A drone's fuselage tube, 157 mm in bore, has a weak neck where a hatch above and the wing's opening below leave only its sides. Two stiffeners, one on each side, must carry the nose's weight past it. Each lies against the tube's wall 31° below level and runs between two flat cross walls 109.5 mm apart. It is bonded to the tube and to the rear wall, which is nylon, and butts on the front one. Side strips at the height of the tube's axis take the tension. The stiffeners take the compression, up to 830 N each in a 2.5 g gust. Leads pass about 20 mm higher up the wall, so keep within 20 mm along the wall and 10 mm inward. We fit 80 a year.

A short straight compression member with square ends is a sawing job. Spruce is light, glues well and needs no mould.

The section is 14 mm wide and just over 6 mm thick, about 88 mm². At 830 N that is 9.4 MPa along the grain, well within spruce. For buckling in the thin direction, π² × 9,000 × 289/109.5² gives about 2,140 N with pinned ends, before counting the bond to the tube.

The outer face is bevelled in three flats that follow the bore, so the glue line stays thin over the whole width. The ends are cut square at 109.5 mm, and the load goes in by bearing on the walls as well as through the glue.

CAD program (FreeCAD, mm):

```python
"""Strut. Carries the nose's weight to the rear wall, past the neck between the hatch and the wing's opening.

Drawn level on the left side, before it is turned 31° down about the tube's axis: x runs forward from the rear wall, y outward, and the origin lies 75 mm from the tube's axis.
"""

import math
import FreeCAD as App
import Part
from FreeCAD import Vector

GLUE_LINE = 0.1
THICK_PLY = 6
BODY_R = 80
BODY_WALL = 1.5
INSIDE_R = BODY_R - BODY_WALL - GLUE_LINE
BATTERY_FRAME_X = 91
BULKHEAD_X = -23.5
SILL, SILL_Y, BULKHEAD = (6, 14), 75, 4


def sill_section():
    """Its outer face is bevelled to lie in the tube."""
    heights = [SILL[1] * share for share in (-1 / 2, -1 / 6, 1 / 6, 1 / 2)]
    return [(-SILL[0] / 2, heights[0]), *[(round(math.sqrt(INSIDE_R**2 - z**2) - SILL_Y, 2), z) for z in heights], (-SILL[0] / 2, heights[-1])]


STRUT_FROM = BULKHEAD_X + BULKHEAD / 2
STRUT_TO = BATTERY_FRAME_X - THICK_PLY / 2
length = STRUT_TO - STRUT_FROM

points = [Vector(0, y, z) for y, z in sill_section()]
section = Part.Face(Part.makePolygon(points + points[:1]))

result = section.extrude(Vector(length, 0, 0))
Part.show(result)
```
